This part is repeated 27 times to make a chain that stops a trailer flap. Each copy passes through the next, turned 90° about the line of pull.

Requirements, measured from the part's centre:
- Neighbours bear on it at 12 mm either way along the line of pull.
- At a chain end, a 10 mm pin replaces one neighbour. It must go in by hand while the other neighbour is in place.
- Straight pull: 4.2 kN working, 8.5 kN once as a proof load, and no break below 14 kN.
- Neighbours must be able to swing square to it in both planes when slack.
- It has to be linked to a neighbour that is already finished, and must never let go.
- Mass: at most 22 g.
- Damp yards and bare hands: no sharp edges.
- Price is that of plain hardware chain.

Quantity: 2.7 million a year.

A closed ring loaded at two opposite points is best made as an oval of round wire: bent cold, hooked in, closed and butt welded. At 2.7 million a year, an automatic former does this cheaply.

- **Wire:** 6 mm. At 300 MPa mean stress, two legs break at 300 x 56.5 = 17.0 kN; 5 mm wire gives only 11.8 kN. The link weighs 17.7 g.
- **Material:** annealed S355 structural steel, low in carbon, for the tight bend and the weld. It is zinc plated after welding.
- **Inside:** 24 mm long to suit the bearing points, and 10.8 mm wide for the pin. The crowns have an 8.4 mm centre-line radius, which leaves 13.2 mm of straight leg.
- **Weld:** in the middle of one leg, away from crown wear and the highest bending. The wire swells toward it over 10 mm.
- **Collar:** flash is trimmed to a band 6.5 mm across and 3 mm wide, with chamfered edges. The opening there is 10.55 mm, so the pin still passes.

CAD program (FreeCAD, mm):

```python
"""Link. An oval of round wire along x, butt welded in the middle of its +y leg."""

import FreeCAD as App
import Part
from FreeCAD import Vector

WIRE = 6
PITCH = 24  # inside length of a link
OPENING = 10.8
COLLAR_D = 6.5  # trimmed band of the butt weld
COLLAR_LENGTH = 3
COLLAR_EDGE = 0.15
SWELL_LENGTH = 10  # the wire thickens toward the weld
CROWN_R = (OPENING + WIRE) / 2  # on the wire's centre line
LEG = PITCH - OPENING

start = Vector(SWELL_LENGTH / 2, CROWN_R, 0)
end = Vector(-SWELL_LENGTH / 2, CROWN_R, 0)
right_top = Vector(LEG / 2, CROWN_R, 0)
right_bottom = Vector(LEG / 2, -CROWN_R, 0)
left_bottom = Vector(-LEG / 2, -CROWN_R, 0)
left_top = Vector(-LEG / 2, CROWN_R, 0)

centre_line = Part.Wire([
    Part.makeLine(start, right_top),
    Part.Arc(right_top, Vector(LEG / 2 + CROWN_R, 0, 0), right_bottom).toShape(),
    Part.makeLine(right_bottom, left_bottom),
    Part.Arc(left_bottom, Vector(-LEG / 2 - CROWN_R, 0, 0), left_top).toShape(),
    Part.makeLine(left_top, end),
])
section = Part.Wire([Part.makeCircle(WIRE / 2, start, Vector(1, 0, 0))])
link = centre_line.makePipeShell([section], True, False)

# The weld: a swelling from each side, and the collar left by the trimming blades.
profile = Part.makePolygon([
    Vector(-SWELL_LENGTH / 2, 0, 0),
    Vector(-SWELL_LENGTH / 2, WIRE / 2, 0),
    Vector(-COLLAR_LENGTH / 2, COLLAR_D / 2 - COLLAR_EDGE, 0),
    Vector(-COLLAR_LENGTH / 2 + COLLAR_EDGE, COLLAR_D / 2, 0),
    Vector(COLLAR_LENGTH / 2 - COLLAR_EDGE, COLLAR_D / 2, 0),
    Vector(COLLAR_LENGTH / 2, COLLAR_D / 2 - COLLAR_EDGE, 0),
    Vector(SWELL_LENGTH / 2, WIRE / 2, 0),
    Vector(SWELL_LENGTH / 2, 0, 0),
    Vector(-SWELL_LENGTH / 2, 0, 0),
])
weld = Part.Face(profile).revolve(Vector(0, 0, 0), Vector(1, 0, 0), 360)
weld.translate(Vector(0, CROWN_R, 0))

result = link.fuse(weld).removeSplitter()
Part.show(result)
```
